Function selector of a field instrument, turned by gloved fingers through eight positions, 30° apart. Datum: the deck's surface, on the axis of rotation.

- Deck: 2.5 mm thick, with a 7.8 mm hole through a collar 10.9 mm across and 2.2 mm high.
- Below, it drives a rotor: socket 7.6 mm across with a flat 2.9 mm from the axis, 4.2 mm deep, its floor at z −7. A 2.9 × 9.5 mm thread-forming screw comes up through that 2 mm floor.
- Two stops on the deck, radius 15 to 20 mm, 2.2 mm high. Their contact faces lie 1.25 mm outside the radial lines that bound the 210° travel. Seen from above, these lines are 90° anticlockwise from the marks of the two end positions, and the rotor's flat is 90° anticlockwise from the pointer.
- Position marks begin at radius 24.5 mm. The surrounding rim is 11 mm high, and nothing may stand above it.
- Turning torque up to 0.25 N m; 1 N m against a stop.
- Outdoors, −10 to 40 °C. 5,000 a year.

Gloves need a large grip, but the rim allows only 11 mm. The knob is 46 mm across and 10 mm high, with a bar 43 × 11 mm to hold and a groove in it as the pointer. It is moulded in ABS and hollowed to 2 mm walls.

The rim of the disc runs on the deck. The space under it is 2.5 mm high and clears the collar and stops by 0.3 mm.

A lug 2.5 mm wide hangs in that space and joins the rim. At a stop, 1 N m / 17.5 mm = 57 N. With a 1.25 mm lever on a 7 × 2.5 mm root, that is about 10 MPa, low for ABS. The stem takes an equal side force but no extra torque.

The stem is 7.4 mm across at its end, with a flat for the rotor's socket, and has a cored hole for the screw. With the rotor on, the deck is held between the two.

CAD program (CadQuery, mm):

```python
"""Knob. The grip points along +x; z = 0 runs on the deck."""

from math import radians, tan
import cadquery as cq

WALL = 2.5
RIB_DRAFT = 0.5
TOP = 92
PILOT = 2.3
DECK = TOP - 11  # the rim guards the knob
UNDER = DECK - WALL
BOARD = UNDER - 9  # the main board's upper face
KNOB_D, KNOB_DISC, KNOB_WALL, GRIP = 46, 4.5, 2, (43, 11, 10)
STEM_D = 7.5
STEM_FLAT = 2.8
STOP_R, STOP = 17.5, (5, 2.5, 2.2)  # under the knob
ROTOR_T = 2
HUB_H = 4.2
WIPER_GAP = 2.5
ROTOR_Z = BOARD + WIPER_GAP


def cone(d, height, angle=RIB_DRAFT):
    """A round boss or cored hole with draft, d across at its narrow top."""
    return cq.Workplane(obj=cq.Solid.makeCone(d / 2 + height * tan(radians(angle)), d / 2, height))


def pilot_hole(d, depth):
    """A cored hole for a thread-forming screw that enters from below; it has its size at the middle of the grip."""
    return cone(d - 2 * (depth - 1.5 * d) * tan(radians(RIB_DRAFT)), depth)


stem_end, roof = ROTOR_Z + ROTOR_T - DECK, GRIP[2] - KNOB_WALL

knob = cq.Workplane(obj=cq.Solid.makeCone(KNOB_D / 2, KNOB_D / 2 - 0.3, KNOB_DISC))
grip = (
    cq.Workplane("XY", origin=(0, 0, KNOB_DISC))
    .slot2D(*GRIP[:2])
    .extrude(GRIP[2] - KNOB_DISC, taper=3)
)
knob = knob.union(grip).faces(">Z").edges().fillet(1.5)
knob = knob.cut(cq.Workplane("XY").circle(KNOB_D / 2 - KNOB_WALL).extrude(KNOB_DISC - KNOB_WALL))
knob = knob.cut(
    cq.Workplane("XY").slot2D(*[side - 2 * KNOB_WALL for side in GRIP[:2]]).extrude(roof, taper=2)
)
pointer = cq.Workplane("XY", origin=(GRIP[0] / 3, 0, GRIP[2] - 0.4)).box(
    GRIP[0] / 4, 1, 0.4, centered=(True, True, False)
)
knob = knob.cut(pointer)

# A lug joined to the rim meets the stops, so that the stem carries only the detent's torque
lug = (
    cq.Workplane("YX", origin=(0, STOP_R + 1, KNOB_DISC - KNOB_WALL))
    .rect(STOP[0] + 2, STOP[1])
    .extrude(STOP[2], taper=RIB_DRAFT)
)
knob = knob.union(lug)

# Stem with a flat that drives the rotor
stem = cone(STEM_D - 0.1, roof - stem_end).rotate((0, 0, 0), (1, 0, 0), 180).translate((0, 0, roof))
knob = knob.union(stem).cut(pilot_hole(PILOT, roof - stem_end).translate((0, 0, stem_end)))
flat = (
    cq.Workplane("XY", origin=(0, STEM_FLAT - 0.05 + STEM_D / 2, stem_end))
    .rect(STEM_D, STEM_D)
    .extrude(HUB_H + 0.5, taper=RIB_DRAFT)
)
knob = knob.cut(flat)

result = knob
```
